Middle section of a small servo's three-part body. It holds the motor, sensor, board and lower shaft ends. Datum: centre of the lower seam, z toward the output, mm.

- End sections: outline 30x13.5, corners R1.8, at z 0 and 15.7. M1.6 screws at (±13.2, ±4.95) enter 4 below, 4.3 above. Locating sockets Ø2.6x0.7: lower (-13.2, ±4.95); upper (13.2, 4.95), this one a slot 2.72 long toward the other, and (-13.2, -4.95).
- Motor Ø13 at (6.8, 0), face at z 13.5, boss Ø4.
- Bearing Ø7x2 at (-7.6, 0), from z 12.3; sensor 7 square below it, z 9.3 to 11.7; its clip's M1.6 screw at (-2.5, 0), z 8.5.
- Bushes Ø2.2: (2.70, -1.86), floor z 14.7, under a Ø6.9 wheel; (-0.93, 1.72), floor z 15.7.
- Stop rib: 2 wide, radius 4.7, down to z 14.6, ±70° about -x, 190 N.
- Board 1 thick at y 2.6; grommet neck 3.3x5.8 at z 2.1, -x side.
- Shaft positions within 0.02; chip-proof red; 6,000 yearly.

Shaft positions within 0.02 and a red that cannot chip point to 6061-T6, milled and anodised. The deck's bearing, bush and motor-pilot seats are cut in one set-up and masked from the anodising, which would close them by about 0.01.

The motor gets a 13.1 bore for adhesive. In a 13.5 section that leaves 0.2 of wall, so a 3.4 window cuts through both broad faces and the wall starts at 0.42 beside it. A 1.25 wall separates the motor from the board's bay, thinned to 0.6 at the board's groove.

The bearing seat is 6.997 for a light press, over a 5.8 shoulder. The wheel runs in a recess of 3.6 radius, 1 deep. Below it the bush seat has only 1.2 of metal, so it opens into the motor's bore.

The stop pocket is a fan 1.3 deep, leaving 0.2 under the rib. Its flanks meet the rib flat, at 190 N on about 1.24 x 1.1: 140 MPa.

Spigots 0.6 high surround two screws at each seam. The upper pair is 2.57 across, 0.03 under its sockets.

The part in CadQuery (millimetres):

```python
"""Middle case. Its origin is the centre of the lower seam; the stations (DECK, FLOOR and the names in _FACE, _AT and _TOP, but not STOP_AT, an angle in degrees) count from the servo's bottom face, BOTTOM_H below it."""

import math
import cadquery as cq

WIDTH, THICK, EDGE_R = 30, 13.5, 1.8
BOTTOM_H = 7.3
MIDDLE_H = 15.7
DECK = BOTTOM_H + MIDDLE_H
SLOT_W = 3.4
ROOM_R, ROOM_X = 5.9, 7.4  # round end of the electronics bay
BAY_WALL_X = -1
BAY_R = 2.1
LEAD_IN, EDGE_BREAK = 0.15, 0.1
SCREW_D = 1.6
TAP_DRILL = 1.25
TAP_DEPTH, TAP_RUNOUT = 5.6, 0.7
CORNERS = [(sx * (WIDTH / 2 - EDGE_R), sy * (THICK / 2 - EDGE_R)) for sx, sy in ((1, 1), (-1, 1), (-1, -1), (1, -1))]
SOCKET_D = 2.6
SPIGOT_H = 0.6
RUN_FIT = 0.03
SPIGOTS = {"top": CORNERS[::2], "bottom": CORNERS[1:3]}
SPIGOT_D = {"top": SOCKET_D - RUN_FIT, "bottom": 2.5}  # closer at the top, as only the upper of the two end sections carries shafts
MOTOR_X = 6.8
MOTOR_FACE = 20.8
MOTOR_BORE = 13.1
MOTOR_BOSS_D = 4
MODULE = 0.3
PRESSURE = 20
SHIFT = 0.5
MOTOR_TEETH, OUTPUT_TEETH, OUTPUT_SHIFT = 8, 35, 0
WHEEL_TEETH, WHEEL_SHIFT = {1: 22, 2: 26, 3: 25, 4: 26}, -SHIFT
PINION_TEETH = {1: 8, 2: 9, 3: 8, 4: 10}
RECESS_R, RECESS_DEPTH = 3.6, 1  # the first wheel runs sunk in the deck
BUSH_D = 2.2
BUSH_SEAT_DEPTH = 1.2
REAMER_RUNOUT = 0.55
SHAFT_B_OFFSET = 1.72
OUTPUT_X = -7.6
STOP_AT = 70
RIB_W = 2
STOP_POCKET_R, STOP_POCKET_DEPTH, STOP_POCKET_FILLET = 5.7, 1.3, 1.1
LOWER_BEARING = (3, 7, 2, 3.9)
LIGHT_PRESS = 0.003
LOWER_SEAT_D = LOWER_BEARING[1] - LIGHT_PRESS
LOWER_SHOULDER_D = 5.8
SHOULDER_H = 0.6
LOWER_AT = 19.6
POT_W = 7
POT_T = 2.4
POT_R = 1.6
POT_PLAY = 0.07
CLIP_X = -2.5
CLIP_TAP_DEPTH = 3.1
PAD_T = 1
PAD_SQUEEZE = 0.2
POT_TOP = LOWER_AT - SHOULDER_H
POT_AT = POT_TOP - POT_T
BAY_TOP = POT_AT - PAD_T + PAD_SQUEEZE
LEAD_AT = 9.4
OUTLET_T, OUTLET_W = 3, 5.5  # the cases squeeze the neck onto the lead by a fifth of its rubber
BOARD_Y = 2.6
GROOVE_W, GROOVE_DEPTH, GROOVE_X = 1.2, 4.3, (-13.35, -0.5)


def involute(angle):
    return math.tan(angle) - angle


def centres(pinion, wheel, wheel_shift):
    """Centre distance of a shifted pinion and its wheel."""
    alpha = working = math.radians(PRESSURE)
    target = involute(alpha) + 2 * (SHIFT + wheel_shift) * math.tan(alpha) / (pinion + wheel)
    for _ in range(8):
        working -= (involute(working) - target) / math.tan(working) ** 2
    return MODULE * (pinion + wheel) / 2 * math.cos(alpha) / math.cos(working)


def polar(radius, angle, origin=(0, 0)):
    return origin[0] + radius * math.cos(angle), origin[1] + radius * math.sin(angle)


def heading(a, b):
    return math.atan2(b[1] - a[1], b[0] - a[0])


OUTPUT_XY, MOTOR_XY = (OUTPUT_X, 0), (MOTOR_X, 0)
FIRST_CENTRES = centres(MOTOR_TEETH, WHEEL_TEETH[1], WHEEL_SHIFT)
SHAFT_CENTRES = centres(PINION_TEETH[1], WHEEL_TEETH[2], WHEEL_SHIFT)
LAST_CENTRES = centres(PINION_TEETH[4], OUTPUT_TEETH, OUTPUT_SHIFT)
SHAFT_XY = {"B": polar(LAST_CENTRES, math.asin(SHAFT_B_OFFSET / LAST_CENTRES), OUTPUT_XY)}
B_TO_MOTOR = math.dist(SHAFT_XY["B"], MOTOR_XY)
ANGLE_AT_B = math.acos((SHAFT_CENTRES**2 + B_TO_MOTOR**2 - FIRST_CENTRES**2) / (2 * SHAFT_CENTRES * B_TO_MOTOR))
SHAFT_XY["A"] = polar(SHAFT_CENTRES, heading(SHAFT_XY["B"], MOTOR_XY) - ANGLE_AT_B, SHAFT_XY["B"])
FLOOR = {"A": DECK - RECESS_DEPTH, "B": DECK}


def bay_outline():
    return (
        cq.Workplane("XY")
        .moveTo(-ROOM_X, -ROOM_R)
        .lineTo(BAY_WALL_X - BAY_R, -ROOM_R)
        .tangentArcPoint((BAY_WALL_X, BAY_R - ROOM_R), relative=False)
        .lineTo(BAY_WALL_X, ROOM_R - BAY_R)
        .tangentArcPoint((BAY_WALL_X - BAY_R, ROOM_R), relative=False)
        .lineTo(-ROOM_X, ROOM_R)
        .threePointArc((-ROOM_X - ROOM_R, 0), (-ROOM_X, -ROOM_R))
        .close()
    )


def stop_pocket():
    """The fan that the output gear's rib sweeps."""
    angle, reach = math.radians(STOP_AT), 2 * STOP_POCKET_R
    apex = (RIB_W / 2 / math.sin(angle), 0)
    fan = (
        cq.Workplane("XY")
        .polyline([apex, polar(reach, math.pi - angle, apex), (-reach, 0), polar(reach, math.pi + angle, apex)])
        .close()
        .extrude(STOP_POCKET_DEPTH)
    )
    return (
        cq.Workplane("XY")
        .circle(STOP_POCKET_R)
        .extrude(STOP_POCKET_DEPTH)
        .intersect(fan)
        .edges("|Z")
        .filter(lambda corner: abs(corner.Center().y) > RIB_W)
        .fillet(STOP_POCKET_FILLET)
        .translate((*OUTPUT_XY, MIDDLE_H - STOP_POCKET_DEPTH))
    )


def bush_seat(xy, mouth, way):
    """Reamed, with the rest of the flat-bottomed drilled hole beyond."""
    reamed = pocket([xy], BUSH_D, mouth, mouth + way * BUSH_SEAT_DEPTH, EDGE_BREAK / 2)
    return reamed.union(pocket([xy], BUSH_D - EDGE_BREAK, mouth, mouth + way * (BUSH_SEAT_DEPTH + REAMER_RUNOUT)))


def pocket(places, diameter, start, end, lead_in=0.0):
    """Flat-bottomed round holes from height start to height end, with a chamfered mouth."""
    r, way = diameter / 2, math.copysign(1, end - start)
    mouth = [(r + lead_in, start), (r, start + way * lead_in)] if lead_in else [(r, start)]
    return turned(places, [(0, start), *mouth, (r, end), (0, end)])


def drilled(places, diameter, drill, start, thread_end, drill_end):
    """Blind tapped holes: the thread at its major diameter, then the rest of the drilled hole and its 140 degree point."""
    point = drill_end + math.copysign(drill / 2 * math.tan(math.radians(20)), drill_end - start)
    return turned(places, [(0, start), (diameter / 2, start), (diameter / 2, thread_end), (drill / 2, thread_end), (drill / 2, drill_end), (0, point)])


def turned(places, profile):
    """Revolves a half section of (radius, height) points about an upright axis at each place."""
    body = cq.Workplane("XZ").polyline(profile).close().revolve(360, (0, 0), (0, 1)).val()
    return cq.Workplane("XY").pushPoints(places).eachpoint(lambda place: body.moved(place))


motor_face, bay_top, pot_top, seat = (station - BOTTOM_H for station in (MOTOR_FACE, BAY_TOP, POT_TOP, LOWER_AT))
case = cq.Workplane("XY").rect(WIDTH, THICK).extrude(MIDDLE_H).edges("|Z").fillet(EDGE_R)

# Spigots and tapped holes on both seams
for seam, face, out in (("bottom", 0, -1), ("top", MIDDLE_H, 1)):
    r, end = SPIGOT_D[seam] / 2, face + out * SPIGOT_H
    case = case.union(turned(SPIGOTS[seam], [(0, face), (r, face), (r, end - out * LEAD_IN), (r - LEAD_IN, end), (0, end)]))
    case = case.cut(drilled(CORNERS, SCREW_D, TAP_DRILL, end, end - out * TAP_DEPTH, end - out * (TAP_DEPTH + TAP_RUNOUT)))

# Motor bore and windows
case = case.cut(pocket([MOTOR_XY], MOTOR_BORE, 0, motor_face, LEAD_IN))
case = case.cut(cq.Workplane("XY", origin=(MOTOR_X, 0, 0)).box(SLOT_W, THICK, motor_face, centered=(True, True, False)))

# Bay, board grooves, the grommet's notch, and the potentiometer's pocket with its clip screw
case = case.cut(bay_outline().extrude(bay_top))
case = case.cut(
    cq.Workplane("XY", origin=(sum(GROOVE_X) / 2, BOARD_Y, 0))
    .slot2D(GROOVE_X[1] - GROOVE_X[0] + GROOVE_W, GROOVE_W)
    .extrude(GROOVE_DEPTH)
)
case = case.cut(cq.Workplane("XY", origin=(-WIDTH / 2, 0, LEAD_AT - BOTTOM_H)).box(ROOM_R, OUTLET_T, OUTLET_W))
case = case.cut(
    cq.Workplane("XY", origin=(*OUTPUT_XY, bay_top))
    .rect(POT_W + 2 * POT_PLAY, POT_W + 2 * POT_PLAY)
    .extrude(pot_top - bay_top)
    .edges("|Z")
    .fillet(POT_R)
)
case = case.cut(drilled([(CLIP_X, 0)], SCREW_D, TAP_DRILL, bay_top, bay_top + CLIP_TAP_DEPTH, bay_top + CLIP_TAP_DEPTH + TAP_RUNOUT))

# Gear deck: bearing seat, the stop's pocket, the first wheel's recess, the motor's pilot and the bush seats
case = case.cut(pocket([OUTPUT_XY], LOWER_SEAT_D, MIDDLE_H, seat, LEAD_IN))
case = case.cut(pocket([OUTPUT_XY], LOWER_SHOULDER_D, seat, pot_top))
case = case.cut(stop_pocket())
case = case.cut(pocket([SHAFT_XY["A"]], 2 * RECESS_R, MIDDLE_H, MIDDLE_H - RECESS_DEPTH))
case = case.cut(pocket([MOTOR_XY], MOTOR_BOSS_D, MIDDLE_H, motor_face))
for shaft, xy in SHAFT_XY.items():
    case = case.cut(bush_seat(xy, FLOOR[shaft] - BOTTOM_H, -1))

result = case
```
